Right side of a quadcopter's nose cage. It holds the flight camera from one side, joins the bottom and top plates, and meets obstacles first. One per craft, 3,000 a year.

x runs toward the tail from the craft's middle, z up from the ground, y out from the centre line.
- Bottom plate's top face: z 10. M3 screws enter 5.5 mm or less from below at x -92 and -62.5, y 13.5.
- Top plate's underside: z 39. M3 screws enter 4.7 mm at x -78 and -60, y 13.5.
- The camera's side is at y 10, its tilt axis at x -79.2, z 21.8. Two M2 screws sit 8 mm above and below that axis when it is level, and swing 40° as it tilts up. Their 3.8 mm heads need access from outside.
- A silicone damper, 1 mm thick when squeezed, lies against the camera and needs openings to plug into.
- A side panel's inner face is at y 16.6.

An action camera above presses 7 N onto this side at 9 g. Crashes are worse.

Crashes rule here, and the part needs threads in its edges, so it is milled from 7075-T6 plate.

The inner face stands at y 11, leaving the damper its 1 mm. Thickness is 5.4 mm, which stays 0.2 mm inside the panel. The M3 threads run in from the top and bottom edges, 2.5 mm from the inner face, with 1 mm of metal on that side.

One window above the tilt axis and one notch below it, open at the bottom, take the damper's pads. Both clear the screw heads through the full 40°. Between them a 5 mm bar ties nose and rear leg together.

The outer face is relieved by 1.1 mm to save mass. Brow, nose and bar keep the full thickness, with 45° bevels; the brow and the feet need it round their threads. Inside corners through the plate have a 1.1 mm radius, for a small cutter. Those of the relief are drawn sharp and come out slightly round from the bevel cutter, whose tip must pass the 1.9 mm between brow and bar.

The part in CadQuery (millimetres):

```python
"""Cheek right. Here x is the brief's x, y is its z (height), and z is 11 minus its y: inner face at z 0, outer face at z -5.4."""

import math
import cadquery as cq

BOTTOM_T = 2.5
ARM_T = 5
MID_T = 2
BAY = 22
BOTTOM_Z = 7.5
ARM_Z = BOTTOM_Z + BOTTOM_T
MID_Z = ARM_Z + ARM_T
DECK_Z = MID_Z + MID_T
TOP_Z = DECK_Z + BAY
CHEEK_SCREW_Y, MOUNT_SCREW_X, CHIN_SCREW_X, LEG_SCREW_X = 13.5, (-78, -60), -92, -62.5
CAMERA_PIVOT = (-79.2, 21.8)
CHEEK_IN, CHEEK_T, CHEEK_RELIEF = 11, 5.4, 1.1
CHEEK_OUTLINE = [(-95, ARM_Z), (-97.8, 14.2), (-98, 19.3), (-95.7, 21), (-94.3, 25), (-95.7, 27.2), (-90, 38.2), (-85, TOP_Z), (-56, TOP_Z), (-56, 36.3), (-58, 33.8),
                 (-63.3, 33.3), (-66, 29.7), (-66, 22.8), (-61, 21.5), (-58.5, 16), (-58.5, ARM_Z), (-66.5, ARM_Z), (-66.5, 14.5), (-68.7, 18.6), (-86.2, 21.2),
                 (-89.4, 15.6), (-85, ARM_Z)]
CHEEK_WINDOW = [(-85.2, 26.2), (-81.3, 33), (-71.5, 34), (-68, 30), (-68, 23.3)]
CHEEK_RIBS = [[(-95.7, 27), (-93.5, 25.6), (-88.4, 26.2), (-83.4, 32.8), (-70, 34.2), (-67.3, 32.6), (-53, 33.5), (-53, 42), (-82, 42), (-82, 39.6), (-90, 38.2)],
              [(-98, 19.3), (-91, 22.3), (-88.6, 21.2), (-89.8, 15.6), (-83, 7), (-93, 7), (-97.8, 14.2)],
              [(-87.6, 24.3), (-85.6, 26.2), (-66, 22.9), (-55, 21), (-55, 7), (-66.5, 7), (-66.5, 14.5), (-68.7, 18.6), (-85.6, 21.1)]]
CHEEK_TAP = 6.5


def rounded(points, outer, inner):
    """A clockwise polygon whose outside corners have one radius and whose inside corners another."""
    pts = [cq.Vector(*p) for p in points]
    corners = []
    for before, at, after in zip(pts[-1:] + pts[:-1], pts, pts[1:] + pts[:1]):
        u, v = (at - before).normalized(), (after - at).normalized()
        turn = math.atan2(u.cross(v).z, u.dot(v))
        run = (outer if turn < 0 else inner) * math.tan(abs(turn) / 2)
        corners.append((at - u * run, at + v * run))
    last = corners[-1][1]
    outline = cq.Workplane("XY").moveTo(last.x, last.y)
    for start, end in corners:
        outline = outline.lineTo(start.x, start.y).tangentArcPoint((end.x, end.y), relative=False)
    return outline.close()


CHEEK_HOLE_Z = CHEEK_SCREW_Y - CHEEK_IN


def make_cheek_left():
    """The left twin, mirrored at the end into this part. It lies on its inner face. Brow, nose and bar stand out with bevelled edges."""
    web = CHEEK_T - CHEEK_RELIEF
    cheek = cq.Workplane("XY", origin=(*CAMERA_PIVOT, 0)).box(80, 80, web, centered=(True, True, False))
    for rib in CHEEK_RIBS:
        cheek = cheek.union(
            cq.Workplane("XY", origin=(0, 0, web)).polyline(rib).close().extrude(CHEEK_RELIEF, taper=45)
        )
    cheek = cheek.intersect(rounded(CHEEK_OUTLINE, 0.4, 1.1).extrude(CHEEK_T))
    cheek = cheek.cut(rounded(CHEEK_WINDOW, 1.1, 1.1).extrude(CHEEK_T))

    top = cq.Workplane("XZ", origin=(0, TOP_Z, CHEEK_HOLE_Z))
    cheek = cheek.cut(top.pushPoints([(x, 0) for x in MOUNT_SCREW_X]).circle(3 / 2).extrude(CHEEK_TAP))

    bottom = cq.Workplane("XZ", origin=(0, ARM_Z, CHEEK_HOLE_Z)).pushPoints([(CHIN_SCREW_X, 0), (LEG_SCREW_X, 0)])
    cheek = cheek.cut(bottom.circle(3 / 2).extrude(-CHEEK_TAP))
    bottom = cq.Workplane("XZ", origin=(0, ARM_Z, CHEEK_HOLE_Z)).pushPoints([(CHIN_SCREW_X, 0), (LEG_SCREW_X, 0)])
    return cheek.cut(bottom.circle(2.5 / 2).extrude(-(CHEEK_TAP + 1.5)))


result = make_cheek_left().mirror("XY")
```
